Operators step onto a lifting platform through a pair of hinged gates in its railing. Each gate is a frame, 780 wide and 885 high, and this is its upright member. One design should serve hinge side and free side of both gates.

Interfaces, from the upright's lower end:

- Top and bottom members of the frame are 30 high and 50 deep, flush with the upright front and back, and cut at 45° at their ends.
- Two weld-on hinge leaves, 90 long, have their middles at 142.5 and 742.5. Each needs a flat face from 4 to 25 from the gate's outer edge. The hinges' axis lies 10 outside that edge.

Load: a person of 100 kg hanging on the gate's free edge. Each hinge then pulls or pushes in the gate's plane with 1,000 N × 790 / 600 = 1.3 kN.

The gate is swung by hand, so keep it light. Yearly need: 40.

All four uprights can be alike if the piece is the same from either end. So it is a length of rectangular tube, 885 on its outer side, with a 45° cut at each end that leaves 825 on the inner side. The cuts meet those of the top and bottom members and close the frame's corners.

The tube is S235, 50 deep to match the frame and 30 wide. Its corners are rounded to 3 mm, so the 30 mm face is flat from 3 to 27 mm, which is enough for the hinge leaves. It is sawn and welded.

Walls of 2 mm keep the gate light and still suffice. With a person on the free edge, the upright bears at worst half the hinges' couple at each hinge: 1,300 N × 600 mm / 2 = 390 N m. Over a section modulus of 2,900 mm³ that is 134 N/mm², and S235 yields at 235. There are no holes, since the hinges are welded on.

The model, in build123d:

```python
"""Gate stile."""

from math import radians, tan
from build123d import *

def about(size, middle=0):
    return (middle - size / 2, middle + size / 2)


RAILING_WALL = 2
POST_W = 30
POST_H = 50
GATE_H = 885
CUT = Mode.SUBTRACT


def rounded_face(plane, outline):
    """A sketch of corners (u, v) or (u, v, radius)."""
    with BuildSketch(plane) as face:
        Polygon([corner[:2] for corner in outline], align=None)
        for u, v, radius in (corner for corner in outline if len(corner) == 3):
            fillet(face.vertices().sort_by_distance((u, v, 0))[0], radius)
    return face.sketch


def prism(axis, outline, span, mode=Mode.ADD):
    """An outline extruded along an axis."""
    plane = {"X": Plane.YZ.offset(min(span)), "Y": Plane.XZ.offset(-max(span)), "Z": Plane.XY.offset(min(span))}[axis]
    extrude(rounded_face(plane, outline), abs(span[1] - span[0]), dir=plane.z_dir, mode=mode)


def oblong(u, v, radius):
    return [(u[0], v[0], radius), (u[1], v[0], radius), (u[1], v[1], radius), (u[0], v[1], radius)]


def box_tube(length, width, height, wall, start=0, end=0):
    """Tube along x, from y = 0 to its width, centred in height. Mitres shorten the side at y = width."""
    with BuildPart() as tube:
        prism("X", oblong((0, width), about(height), 1.5 * wall), (0, length))
        prism("X", oblong((wall, width - wall), about(height - 2 * wall), 0.5 * wall), (0, length), CUT)
        if start or end:
            prism("Z", [(0, 0), (length, 0), (length - width * tan(radians(end)), width), (width * tan(radians(start)), width)], about(height + 2), Mode.INTERSECT)
    return tube.part


length = GATE_H
mitre = 45

result = box_tube(length, POST_W, POST_H, RAILING_WALL, mitre, mitre)
```
